This shaft carries a toy motor's turn through a rod to a gear on the rod's other side, at up to 150 rpm and 0.142 N m when the motor stalls. From the rod's gear-side face, the gear takes up the 10 mm before it, gripping only over the middle 5.2 mm of its cross-shaped bore (6 mm across, 2 mm slots) and 0.12 mm wider at its ends; the rod's 7.6 mm running hole fills the next 10 mm, with a 7.48 mm waist halfway; and a socket of the same cross shape follows from 10.2 to 17.6 mm. Children push gear and motor on and pull them off at no more than 75 N, nothing is lubricated, and 80,000 shafts are made a year.

Three neighbours in a row give three zones on one 27 mm moulding.

- **Cross section:** ribs 1.95 mm thick. Two opposite ribs measure 6.05 mm and grip; the other two measure 5.9 mm and stay free, so the gear's hub can spring and the push stays within a child's strength.
- **Gear end:** a bead of 6.11 mm snaps through the narrow part of the bore and lies free in its wider end.
- **Bearing:** two discs of 7.4 mm, one toward each end of the rod's hole, leave the waist untouched. The first stands 0.2 mm out of the rod and keeps the gear off it. Ribs of 7.2 mm join the discs.
- **Motor end:** it stops at 17.2 mm, 0.4 mm short of the socket's floor.
- **Strength:** 142 x 1.95 / 25 mm⁴ = 11 MPa in torsion, modest for acetal, which also runs dry.

The mould parts lengthwise through the two free ribs, so no parting line lies on a gripping one. The gate is on the gear end's tip.

CAD program (OpenSCAD, mm):

```openscad
// Motor shaft.
// The gear sits on its first 10 mm; two journal discs run in a rod over the next 10; the end is pressed into the motor's socket.

$fn = 96;

PITCH = 10;
HOLE_D = 7.6;
AXLE_GRIP = 0.05;
// how much less it measures across the other two ribs, and the play of each rib in its slot
RIB_EASE = 0.15;
RIB_PLAY = 0.05;
AXLE_BEAD = 0.06;
RAMP = 0.2;
// from an axle's tip
BEAD_BACK = 1;
BEAD_L = 0.4;
PLAY = 0.2;  // running clearance, and the room left in a stack of mouldings
JOURNAL_D = HOLE_D - PLAY;
LEAD_IN = 0.4;
CROSS_D = 6;
CROSS_RIB = 2;
MOTOR_SHAFT_L = 27;
GEAR_BACK = PLAY;
eps = 0.01;

// (radius, z) points mirrored to the other side of z = 0.
function below(points) =
    [for (i = [len(points) - 1 : -1 : 0]) [points[i][0], -points[i][1]]];

// The bead and lead-in at an axle's tip, as (radius, z) points.
function bead(r, tip) =
    let (crest = r + AXLE_BEAD / 2, start = tip - BEAD_BACK)
    [[r, start - RAMP], [crest, start], [crest, start + BEAD_L], [r - LEAD_IN / 2, tip]];

function plain_tip(r, tip) = [[r, tip - LEAD_IN], [r - LEAD_IN / 2, tip]];

// A body of revolution about z from (radius, z) points.
module turned(profile) {
    rotate_extrude() polygon(profile);
}

// The section of the kit's axles.
module cross(diameter, rib) {
    intersection() {
        union() {
            square([diameter + 1, rib], center = true);
            square([rib, diameter + 1], center = true);
        }
        circle(d = diameter);
    }
}

// A length of cross axle, its high ribs along y, off the parting line; beaded: a bead at its lower end.
module cross_length(z0, z1, diameter = CROSS_D + AXLE_GRIP, beaded = false) {
    r = diameter / 2;
    rib = CROSS_RIB - RIB_PLAY;
    lower = beaded ? bead(r, -z0) : plain_tip(r, -z0);
    intersection() {
        translate([0, 0, z0 - eps])
            linear_extrude(z1 - z0 + 2 * eps) {
                cross(diameter - RIB_EASE, rib);
                square([rib, diameter + 1], center = true);
            }
        turned(concat([[0, z0]], below(lower), plain_tip(r, z1), [[0, z1]]));
    }
}

module motor_shaft() {
    union() {
        cross_length(-PITCH + PLAY, MOTOR_SHAFT_L - PITCH + PLAY, beaded = true);
        cross_length(0.6, PITCH - 1, JOURNAL_D - PLAY);
        for (z = [-GEAR_BACK, PITCH - 2.6])
            translate([0, 0, z]) cylinder(d = JOURNAL_D, h = 2);
    }
}

motor_shaft();
```
